An L-shaped sheet cover, 75 mm deep and 420 mm high over its base plate, boxes in the bearings of a scrap crusher; this part closes one of its open ends and also holds the cover down. With the end's mid-plane and the crusher's wall as datums, the 10 mm base plate has a tapped M8 hole 18 mm outside that plane and 37.5 mm from the wall, and the plate stops 36 mm outside the plane. The cover is 2 mm steel and comes off for service, it sees foam dust but no working load, and 80 ends are needed a year.

Closing the end and holding the cover down can be one piece: an upright with a foot folded outward. I make it from 2 mm S235, the cover's own thickness, so the two weld together without burning through. It is laser-cut and folded once.

The upright is 75 wide and 420 high, the cover's full section. The foot reaches 30 from the mid-plane, which stays 6 inside the base plate's edge.

A 9 mm hole takes the M8 screw, 18 out and in the middle of the width. A button head of 14 then begins 11 from the mid-plane, clear of the bend, and ends 5 short of the foot's edge. Because the foot points outward, the screw is reached from above with the cover in place.

CAD program (build123d, mm):

```python
"""Side cover end."""

import math
from build123d import *

Y = Vector(0, 1, 0)
Z = Vector(0, 0, 1)
BOTH = (-1, 1)
CLEAR = {4: 4.5, 5: 5.5, 6: 6.6, 8: 9, 10: 11, 12: 13, 14: 15.5, 16: 18}  # clearance holes
CRUSHER_Y = 810
CRUSHER_H = 430
CRUSHER_T = 8
WALL_Y = CRUSHER_Y + CRUSHER_T
BASE_T = 10
GUARD_T = 2
GUARD_Y = 895
SIDE_COVER_H = CRUSHER_H - BASE_T
SIDE_COVER_W, SIDE_COVER_FOOT, SIDE_COVER_SCREW = GUARD_Y - GUARD_T - WALL_Y, 30, 18
SIDE_COVER_END = [(SIDE_COVER_FOOT, GUARD_T / 2), (0, GUARD_T / 2), (0, SIDE_COVER_H)]
UP = (Align.CENTER, Align.CENTER, Align.MIN)


def at(point, way=Z, x=None):
    """A place: the piece's origin at point, its Z along way, its X along x."""
    return Plane(origin=Vector(point), x_dir=x, z_dir=way).location


def rod(d, points, way, length, mode=Mode.ADD):
    with Locations(*[at(point, way) for point in points]):
        Cylinder(d / 2, length, align=UP, mode=mode)


def holes(d, points, way, depth):
    rod(d, points, way, depth, Mode.SUBTRACT)


def folds(line, t, radii=None):
    """Each bend of a strip: where it starts and ends on the middle line, its centre, angle and inside radius."""
    points, found = [Vector(*p) for p in line], []
    for k, (a, b, c) in enumerate(zip(points, points[1:], points[2:])):
        into, out, inside = (b - a).normalized(), (c - b).normalized(), radii[k] if radii else t
        angle = math.atan2(into.cross(out).Z, into.dot(out))
        back = (inside + t / 2) * abs(math.tan(angle / 2))
        found.append((b - into * back, b + out * back, b - into * back + Z.cross(into) * math.copysign(inside + t / 2, angle), math.degrees(angle), inside))
    return found


def strip_section(line, t, radii=None):
    first, last = [Vector(*p) for p in line[:2]], [Vector(*p) for p in line[-2:]]
    edges, ends = [], []
    for side in BOTH:
        here = begin = first[0] + Z.cross((first[1] - first[0]).normalized()) * side * t / 2
        for start, _, centre, angle, inside in folds(line, t, radii):
            radial = (start - centre).normalized() * (inside + t / 2 - side * math.copysign(t / 2, angle))
            arc = [centre + radial.rotate(Axis.Z, angle * k / 2) for k in range(3)]
            if (arc[0] - here).length > 1e-4:
                edges.append(Edge.make_line(here, arc[0]))
            edges.append(Edge.make_three_point_arc(*arc))
            here = arc[2]
        finish = last[1] + Z.cross((last[1] - last[0]).normalized()) * side * t / 2
        edges.append(Edge.make_line(here, finish))
        ends.append((begin, finish))
    return Face(Wire(edges + [Edge.make_line(a, b) for a, b in zip(*ends)]))


def strip(line, t, width, radii=None):
    extrude(strip_section(line, t, radii), amount=width, dir=Z)


with BuildPart() as end:
    strip(SIDE_COVER_END, GUARD_T, SIDE_COVER_W)
    holes(CLEAR[8], [(SIDE_COVER_SCREW, 0, SIDE_COVER_W / 2)], Y, GUARD_T)

result = end.part
```
